- Stops dusty air from slipping round the filter of a robot vacuum's bin.
- The filter's back faces the bin's flat rear wall across a gap of 2.1 mm.
- Filter: a frame 86 × 45.5 outside holds a cartridge of 82.9 × 42.4, which has a rim 1.5 wide. The joint between them leaks, and its air must not reach the outlet.
- The wall's outlet, 70 × 10.5, lies 2.8 to 13.3 below the filter's middle and must stay open.
- A fillet of 1.25 runs along the foot of the wall.
- Suction: 2 kPa. The filter is lowered in by hand, so pressing it home should take under 20 N.
- Fine dust and now and then a rinse; 60,000 a year.

Hand force limits how firm this seal can be, so I choose soft polyurethane foam. A sheet 3 mm thick in the 2.1 gap is squeezed by 30%, where this foam presses with about 12 kPa. That is six times the suction. Of the ring's 1,090 mm², some 650 lie on the frame's edge and the cartridge's rim and are squeezed that hard, which makes 650 × 0.012 = 7.8 N across the filter. The rest hangs over the pleats, which lie 0.6 deeper; it brings the sum to 1,090 × 0.012 = 13.1 N at the very most. The push downward comes from friction under that squeeze, and is still to be tested against the 20 N.

The ring is 86 × 44.25 outside and 4.5 wide. It bridges the joint between frame and cartridge along all four sides and round the corners, and leaves 77 × 35.25 open, well clear of the outlet. Its outer corners are rounded by only 3, so that it reaches 2.4 mm beyond the inner corners of the cartridge's rim, which covers the whole rim there, and the joint too. Rounded by 7.5, which would keep the ring equally wide all round, they would cover less than 1 mm of that rim, and a ring stuck on 0.7 off both ways would let dust past. The ring is 0.6 shorter than the frame at top and bottom, which eases it over the fillet.

A flat ring with rounded corners needs only a steel-rule die and self-adhesive sheet. It sticks to the filter and comes out with it.

The part in CadQuery (millimetres):

```python
"""Filter seal."""

import cadquery as cq

WALL = 2.5
CORNER = WALL / 2
FLOOR = 12.5
SEAL_T = 3
SEAL_W = 4.5
BIN_TOP = 61
BIN_WALL = 2.5
FILTER_X = 43
FILTER_H = BIN_TOP - FLOOR - BIN_WALL - 0.5
wide = 2 * (FILTER_X - SEAL_W)
high = FILTER_H - 2 * SEAL_W - CORNER

opening = cq.Workplane("XY").rect(wide, high).extrude(SEAL_T).edges("|Z").fillet(3)

result = (
    cq.Workplane("XY")
    .rect(wide + 2 * SEAL_W, high + 2 * SEAL_W)
    .extrude(SEAL_T)
    .edges("|Z")
    .fillet(3)  # tight corners cover the cartridge's rim and joint
    .cut(opening)
)
```
